Chips fall into the slot between a moving carriage and the wall of its rail. Cover that slot on each side, for the carriage's whole length, without adding drag. Coordinates: x from the carriage's middle, y from the centreline, z from the rail's base.

- Carriage side: y 16.5. Body ends at x ±23, caps and wipers at ±30.1.
- Rail wall: inner face y 17.25; top flat at z 18 out to y 20.2, then falling outward at 30 degrees to y 24.7.
- A payload plate, possibly wider than the carriage, lies at z 26.
- Each cap has an L-shaped pocket open toward the body, z 20.2 to 21.9. It runs inward to y 13.0, 1.7 deep, with a toe 3.6 deep between y 13.0 and 14.7.
- Speed 100 mm/s, dry workshop with fine chips.
- 3,000 a year.

A touching lip would drag and wear, so this strip seals by a narrow gap: 0.15 mm above the wall's flat top. Its lip reaches out to y 21.5 and follows the slope down, so a chip would have to climb before it could enter.

It spans 60.2 mm, flush with the wipers at both ends. A leg 1 mm thick stands against the carriage up to z 21.8, well below the payload plate.

At each end an L-shaped hook, 1.5 mm thick, lies across the body's end face with its toe in the cap's pocket. When the caps are screwed on, they trap both hooks, and the strip needs no screws of its own. The hooks have 0.1 mm of play in their pockets.

Acetal is moulded to this section with its hooks in one shot. It does no harm if it brushes the steel.

The model, in OpenSCAD:

```openscad
// Top seal.

$fn = 96;

MOULD_PLAY = 0.1;  // round each moulded piece that sits in another
RAIL_W = 50;
RAIL_H = 18;
BAND_STEP = 0.3;
WALL_Y = RAIL_W / 2 - BAND_STEP;
SLOPE_W = 4.5;
SLOPE_ANGLE = 30;
BODY_L = 46;
BODY_W = 33;
CAP_T = 5.8;
DRAFT = 0.6;
PLATE_T = 0.5;
WIPER_T = 0.8;
CAP_X = BODY_L / 2 + CAP_T;  // outer face of a cap
SEAL_X = CAP_X + PLATE_T + WIPER_T;
STRIP_GAP = 0.15;
STRIP_LEG_Y = 17.5;
STRIP_LIP_Y = 21.5;
STRIP_LIP_Z = 19.7;
STRIP_TOP = 21.8;
STRIP_BEVEL = 0.8;
HOOK_T = 1.5;
HOOK_Y = 13.1;
HOOK_L = 3.5;

// A top seal's hook seen from above, from the end face of the carriage body outward.
module hook_plan() {
    outer = HOOK_Y + HOOK_T;
    back = MOULD_PLAY;
    front = MOULD_PLAY + HOOK_T;
    polygon([
        [back, HOOK_Y], [HOOK_L, HOOK_Y], [HOOK_L, outer],
        [front, outer], [front, STRIP_LEG_Y], [back, STRIP_LEG_Y]
    ]);
}

// A top seal across the rail: a leg against the carriage, and a lip that follows the wall's top at a narrow gap.
module strip_section() {
    inner = BODY_W / 2;
    low = RAIL_H + STRIP_GAP;
    knee = WALL_Y - SLOPE_W;
    lean = (STRIP_TOP - low) * tan(DRAFT);
    droop = (STRIP_LIP_Y - knee) * tan(SLOPE_ANGLE);
    polygon([
        [inner + lean, low], [knee, low], [STRIP_LIP_Y, low - droop],
        [STRIP_LIP_Y, STRIP_LIP_Z - STRIP_BEVEL], [STRIP_LIP_Y - STRIP_BEVEL, STRIP_LIP_Z],
        [STRIP_LEG_Y, STRIP_LIP_Z], [STRIP_LEG_Y, STRIP_TOP], [inner, STRIP_TOP]
    ]);
}

module strip() {
    rotate([90, 0, 90])
        linear_extrude(height = 2 * SEAL_X, center = true)
            strip_section();
    for (side = [0, 1])
        mirror([side, 0, 0])
            translate([BODY_L / 2, 0, STRIP_TOP - HOOK_T])
                linear_extrude(height = HOOK_T)
                    hook_plan();
}

strip();
```
